Six cables wind round a robot's roll shaft, and each end of that coil must be gripped on a flat seat, so that nothing slides where the cables bend. They lie side by side, at 1.6, 5.5 and 10.2 mm to either side of the middle; the two inner ones are 3 mm thick and the other four 4.5 mm. Two M3 screws, 34 mm apart, hold the part down: on one seat they come up from below and need nuts, on the other they go down from above, and there a fixed sleeve leaves 12 mm above the seat on the centreline. Each arm takes two, so 24 are made a year.

The part is a small bridge, 42 × 10 × 9 mm, that presses the cables onto their seat. Its channel is 26 mm wide and has two heights, 4.2 mm over the thick cables and 2.7 mm over the thin ones. Every jacket is squeezed by 0.3 mm; with one height, the thin cables would lie loose. The feet stop on the seat, so tightening harder cannot crush a cable.

Where the cables leave, the bridge's lower edges are rounded to 2 mm, so they do not cut in when the coil moves.

Each foot has a 5.7 mm hexagonal pocket over 4.5 mm of floor. It holds an M3 nut from turning, and it also takes the head of an M3 cap screw, so one part serves both seats.

Printing from PA12 powder makes this shape without tools at 24 a year. Tumbling smooths the surfaces that touch the cables.

The model, in FreeCAD:

```python
"""Coil clamp. Its feet stop on the seat when the cables are squeezed; its edges are rounded where they leave. The pockets take nuts on one seat, and the screws' heads on the other."""

import math
import FreeCAD as App
import Part
from FreeCAD import Vector

PRINT_PLAY = 0.2  # added across the flats of a nut's pocket in sintered nylon, so 0.1 on each side
CLEARANCE = {2.5: 2.9, 3: 3.4, 4: 4.5, 5: 5.5, 6: 6.6, 8: 9}
COIL_CLAMP = (42, 10, 9)
COIL_CLAMP_PITCH = 34
COIL_CLAMP_FLOOR = 4.5
COIL_CHANNEL = (26, 6.4)
CABLE_GRIP = 0.3
LIGHT = 4.5
THIN = 3


def polar(radius, angle):
    return radius * math.cos(math.radians(angle)), radius * math.sin(math.radians(angle))


def bolt_circle(diameter, count, start=0):
    return [polar(diameter / 2, start + 360 * k / count) for k in range(count)]


COIL_CLAMP_BOLTS = bolt_circle(COIL_CLAMP_PITCH, 2)
SMALL_NUT = (3, 5.5, 2.4)


def hexagon(across):
    """A hexagon with two of its flats across x."""
    corners = [Vector(*polar(across / math.sqrt(3), 30 + 60 * k), 0) for k in range(6)]
    return Part.Face(Part.makePolygon(corners + corners[:1]))


length, width, high = COIL_CLAMP
clamp = Part.makeBox(length, width, high, Vector(-length / 2, -width / 2, 0))
clamp = clamp.makeFillet(2, [e for e in clamp.Edges if e.BoundBox.ZLength > high / 2])
clamp = clamp.cut(Part.makeBox(COIL_CHANNEL[0], 2 * width, high, Vector(-COIL_CHANNEL[0] / 2, -width, 0)))

bars = []
for span, d in zip(COIL_CHANNEL, (LIGHT, THIN)):
    low = d - CABLE_GRIP
    bar = Part.makeBox(span, width, high - low, Vector(-span / 2, -width / 2, low))
    lower_edges = [e for e in bar.Edges
                   if abs(e.CenterOfMass.z - low) < 0.01 and abs(abs(e.CenterOfMass.y) - width / 2) < 0.01]
    bars.append(bar.makeFillet(2, lower_edges))
clamp = clamp.fuse(bars).removeSplitter()

for x, y in COIL_CLAMP_BOLTS:
    pocket = hexagon(SMALL_NUT[1] + PRINT_PLAY).extrude(Vector(0, 0, high - COIL_CLAMP_FLOOR))
    clamp = clamp.cut(pocket.translated(Vector(x, y, COIL_CLAMP_FLOOR)))
    clamp = clamp.cut(Part.makeCylinder(CLEARANCE[3] / 2, high, Vector(x, y, 0)))

result = clamp.removeSplitter()
Part.show(result)
```
